A servomotor and a reducer sit on opposite sides of a robot's forearm. We need the shaft that joins them.

Positions are in mm from the tip of the motor's shaft toward the reducer:
- 1 to 42: coupling sleeve, bore 32, keyway 10 wide.
- 96 to 103: lip seal for a 32 mm shaft, with reducer oil behind it.
- 107 to 165: reducer input, bore 32, keyway 10 wide.
- Keys are 10 x 8 x 32, for a shaft seat 5 deep.

It turns at up to 3,750 rpm and carries 70 N m at peak, in both directions. It has no bearing of its own. The seal is slid on over one end at assembly. Output is 100 robots a year, one shaft in each.

Every neighbour wants 32 mm, so one plain diameter does it all. Hardened and ground shafting arrives with the right fit and a surface that a seal lip can run on. Its skin is about 60 HRC, so it is cut to 158 mm with an abrasive wheel, and only the ends are turned, with CBN inserts. The keyseats take carbide end mills.

The shaft runs from 2 to 160 mm, which leaves 2 mm to the motor's shaft and 5 mm in the reducer's bore. Both ends taper over 3.5 mm to help the sleeve, seal and reducer on.

Two keyseats, 5 mm deep and in line, are milled with the shaft in V-blocks. They lie at 6 to 38 and 122 to 154 mm, so the seal's track stays whole. The seal has to cross one of them, whose edges would cut its lip. It therefore goes on over a thin fitting sleeve, and that key goes in afterwards.

At 70 N m the plain shaft sees 11 MPa in torsion. The key's flank carries 4,375 N on 22 x 3 mm, or 66 MPa.

The model, in CadQuery:

```python
"""Elbow shaft. Z points toward the motor, the tip of whose shaft lies at z = -4: a position p in the brief is z = -4 - p."""

import cadquery as cq

TIGHT = 0.03
length, width, depth = 32, 10, 5  # DIN 6885 large key: length, width, depth in the shaft
SHAFT_TAPER = 3.5
radius, start, end, lead = 16, -164, -6, 1.5
keys = [-142, -26]

shaft = (
    cq.Workplane("XZ")
    .polyline([
        (0, start),
        (radius - lead, start),
        (radius, start + SHAFT_TAPER),
        (radius, end - SHAFT_TAPER),
        (radius - lead, end),
        (0, end),
    ])
    .close()
    .revolve(360, (0, 0, 0), (0, 1, 0))
)

keyseats = (
    cq.Workplane(cq.Plane(origin=(radius - depth, 0, 0), xDir=(0, 0, 1), normal=(1, 0, 0)))
    .pushPoints([(z, 0) for z in keys])
    .slot2D(length - TIGHT, width - TIGHT)
    .extrude(depth + 0.3)
)

result = shaft.cut(keyseats)
```
